This wheel turns the propeller shaft of a toy quadcopter. It must be light, since there are four in each aircraft. z = 0 is the underside of its teeth, z points up.

- Pinion: 9 teeth, module 0.4, pressure angle 20 degrees, profile shift +0.4, in nylon. Its axis is 15.62 mm away and its teeth reach from z = −0.8 to 2.7. The ratio is 69 to 9.
- Shaft: it comes from above and ends at z = −1.05. Its last 3.8 mm are knurled, 1.7 mm across.
- Above the wheel the end face of the shaft's bearing lies at z = 3.0. In mid-float the wheel stays 0.25 mm below it, and rubs on it in flight under 0.5 N of thrust.
- The pod's floor is at z = −4.4.
- 4,500 rpm and 5.9 mN m at most, without grease.
- Yearly need: 200,000.

The wheel must mesh with a nylon pinion and rub on a bearing's face without grease. Acetal suits both, and moulding forms teeth, hub and web in one shot.

The teeth have a profile shift of −0.4, the opposite of the pinion's, so the axis distance stays standard. They are 1.8 mm wide and 28.1 mm across the tips. With 5.9 mN m at 13.8 mm radius they carry only 0.43 N, so the wheel can be thin: the web is 0.8 mm thick, with six 4.8 mm holes that save about 0.12 g.

The hub's bore is blind and 3.8 mm deep. The shaft is pressed down to its floor, and that sets the float without a gauge. The hub's top then lies at z = 2.75, 0.25 mm under the bearing.

The bore is 1.62 mm for the 1.7 mm knurl, with 1.1 mm of wall around it to hold the press fit. A cone at its mouth leads the shaft in.

CAD program (CadQuery, mm):

```python
"""Main gear."""

from math import acos, cos, pi, radians, sin, tan
import cadquery as cq

LEAD_IN = 0.3
MODULE = 0.4
GEAR_TEETH = 69
PROFILE_SHIFT = 0.4
BACKLASH = 0.04
PRESSURE_ANGLE = 20
GEAR_Z, GEAR_W, GEAR_WEB, GEAR_RIM_R = 70.8, 1.8, 0.8, 12.5
GEAR_HOLES, GEAR_HOLE_D, GEAR_HOLE_R = 6, 4.8, 8
GEAR_HUB_D, GEAR_FLOOR, GEAR_PRESS = 3.8, 0.8, 0.08
TUBE_TOP = 95.5
END_FLOAT = 0.5
SHAFT_L = 26
SHAFT_TIP_D = 1.7
SHAFT_TIP_L = 3.8
SHAFT_Z = TUBE_TOP + END_FLOAT / 2 - SHAFT_L


def post(d, root, end, draft=0.0):
    """A round boss or core pin on the z axis, d across at its end and wider at its root."""
    root_r = d / 2 + abs(end - root) * tan(radians(draft))
    return (
        cq.Workplane("XZ")
        .polyline([(0, root), (root_r, root), (d / 2, end), (0, end)])
        .close()
        .revolve(360, (0, 0, 0), (0, 1, 0))
    )


def gear_outline(teeth, shift):
    """Involute teeth, one of them on +x; shift in modules."""
    pitch = MODULE * teeth / 2
    base, tip, root = pitch * cos(radians(PRESSURE_ANGLE)), pitch + MODULE * (1 + shift), pitch - MODULE * (1.25 - shift)
    involute = lambda angle: tan(angle) - angle
    thickness = MODULE * (pi / 2 + 2 * shift * tan(radians(PRESSURE_ANGLE))) - BACKLASH
    half = lambda r: thickness / (2 * pitch) + involute(radians(PRESSURE_ANGLE)) - involute(acos(min(base / r, 1)))
    radii = (root, (root + tip) / 2, tip)

    def flank(k, side):
        angles = [2 * pi * k / teeth + side * half(r) for r in radii]
        return [(r * cos(a), r * sin(a)) for r, a in zip(radii, angles)]

    outline = cq.Workplane("XY").moveTo(*flank(0, -1)[0])
    for k in range(teeth):
        rising, falling = flank(k, -1), flank(k, 1)
        if k > 0:
            outline = outline.lineTo(*rising[0])
        outline = (
            outline.threePointArc(rising[1], rising[2])
            .lineTo(*falling[2])
            .threePointArc(falling[1], falling[0])
        )
    return outline.close()


def make_main_gear():
    """69 teeth on a thin pierced web. The shaft is pressed down to the floor of the bore, which sets the rotor's end float; z = 0 is the underside of the teeth."""
    floor, bore = SHAFT_Z - GEAR_Z, SHAFT_TIP_D - GEAR_PRESS
    hub_top = floor + SHAFT_TIP_L
    holes = (
        cq.Workplane("XY")
        .polarArray(GEAR_HOLE_R, 0, 360, GEAR_HOLES)
        .circle(GEAR_HOLE_D / 2)
        .extrude(GEAR_W)
    )
    return (
        gear_outline(GEAR_TEETH, -PROFILE_SHIFT)
        .extrude(GEAR_W)
        .cut(post(2 * GEAR_RIM_R - 0.1, GEAR_W, GEAR_WEB, 3))
        .union(post(GEAR_HUB_D, GEAR_WEB, hub_top, 1))
        .union(post(GEAR_HUB_D, 0, floor - GEAR_FLOOR, 1))
        .cut(holes)
        .cut(post(bore, hub_top, floor))
        .cut(post(bore, hub_top, hub_top - LEAD_IN, 45))
    )


result = make_main_gear()
```
